The second arm of a window operator is turned by a gear that rolls round the main gear. This piece is that gear, and it must stay fast in its arm. Heights are measured down from the long arm's face that carries the pivot.
- Main gear: 20 teeth, normal module 1.5, pressure angle 20°, left-hand helix 23.85°, from 0.04 to 4.84; centres 31.98 mm apart.
- Pivot: 9.88 mm pin; its 15 mm head faces up at 8.85.
- Driven arm: 3 mm hardened plate with a hexagonal hole, 19 mm across flats, corners turned off at 20.6 mm. It passes under the main gear and mustn't touch it.
- Load: 1,560 N at the teeth, 690 N sideways, 25 N m into the arm, reversing.
- Greased, 8,000 window cycles. Our hobs cut whole wheels only.
- 200,000 a year.

The centre distance leaves a pitch radius of 15.58 mm: 19 teeth, right-hand. I make the wheel 5.6 mm thick, more than the main gear, so that the arm below it runs about 0.9 mm clear of that gear.

The teeth are hobbed on a whole wheel, so the arm is joined by a hub: a hexagon that carries the reversing 25 N m on its flats. It is 0.08 mm over its hole and pressed through. A rim on its end, formed 18.9 mm across and 2 mm high so that it passes the hole, is then staked outward to 22.5 mm over the plate, which leaves it 0.9 mm high. The model shows it staked. The rim's 15.6 mm inside clears the pin's head. The hub's corners lie 10.3 mm from the axis, well below the tooth roots at 13.7 mm, so the hob runs out freely.

The steel is 16MnCr5, cold formed with its hub. Only the teeth are case-hardened, to 58 HRC; the hub stays soft for staking. The 10 mm bore is ground.

The model, in CadQuery:

```python
"""Planet gear, drawn as staked in its arm.

z points up from the wheel's face on the arm, which lies 5.73 mm below the long arm's face in the middle of the end play.
"""

import cadquery as cq
from math import acos, asin, atan, cos, degrees, pi, radians, sin, tan

ARM_T = 3.0
PRESS = 0.04  # each side of the hub over its hole
MODULE, PRESSURE, BACKLASH = 1.5, 20, 0.06
PLANET_TEETH = 19
PLANET_T = 5.6
WORM_D, SLOPE = 14.0, 30
LEAD_ANGLE = degrees(asin(MODULE / WORM_D))
HELIX = SLOPE - LEAD_ANGLE
PLANET_R = MODULE * PLANET_TEETH / 2 / cos(radians(HELIX))
PLANET_BORE = 10.0
HEX_AF, HEX_D, STAKE_BORE, STAKE_D, STAKE_T = 19.0, 20.6, 15.6, 22.5, 0.9  # the planet's hub and its staked rim


def helical(teeth, radius, hand, width):
    """A wheel that stands on z = 0; half-way up, a tooth stands on +x."""
    pressure = atan(tan(radians(PRESSURE)) / cos(radians(HELIX)))
    base, root, tip = radius * cos(pressure), radius - 1.25 * MODULE, radius + MODULE
    twist = hand * width * tan(radians(HELIX)) / radius
    involute = lambda a: tan(a) - a
    half = lambda r: pi / 2 / teeth - BACKLASH / 2 / radius + involute(pressure) - involute(acos(min(base / r, 1)))
    flank = [(r, half(r)) for r in (base + (tip - base) * k / 4 for k in range(5))]
    section = cq.Workplane("XY")
    for k in range(teeth):
        at = lambda r, a: (r * cos(a + 2 * pi * k / teeth - twist / 2), r * sin(a + 2 * pi * k / teeth - twist / 2))
        for s in (-1, 1):
            section = section.spline([at(root, s * half(base))] + [at(r, s * a) for r, a in flank])
        section = (
            section
            .moveTo(*at(tip, half(tip)))
            .threePointArc(at(tip, 0), at(tip, -half(tip)))
            .moveTo(*at(root, 2 * pi / teeth - half(base)))
            .threePointArc(at(root, pi / teeth), at(root, half(base)))
        )
    return section.wire().twistExtrude(width, degrees(twist))


def hub(over=0.0):
    """A hexagon with its corners turned off."""
    return (
        cq.Workplane("XY")
        .polygon(6, (HEX_AF + over) / cos(pi / 6))
        .extrude(-ARM_T)
        .intersect(cq.Workplane("XY").circle((HEX_D + over) / 2).extrude(-ARM_T))
    )


rim = (
    cq.Workplane("XY", origin=(0, 0, -ARM_T))
    .circle(STAKE_D / 2)
    .circle(STAKE_BORE / 2)
    .extrude(-STAKE_T)
    .faces("<Z").edges(cq.selectors.RadiusNthSelector(1)).fillet(0.6)
    .faces("<Z").edges(cq.selectors.RadiusNthSelector(0)).fillet(0.3)
)

# A whole wheel whose hub is pressed through its arm and staked, since the hob cuts no sector on an arm's root
gear = (
    helical(PLANET_TEETH, PLANET_R, 1, PLANET_T)
    .union(hub(2 * PRESS))
    .union(rim)
    .faces(">Z").workplane(origin=(0, 0, 0))
    .hole(PLANET_BORE)
)

result = gear
```
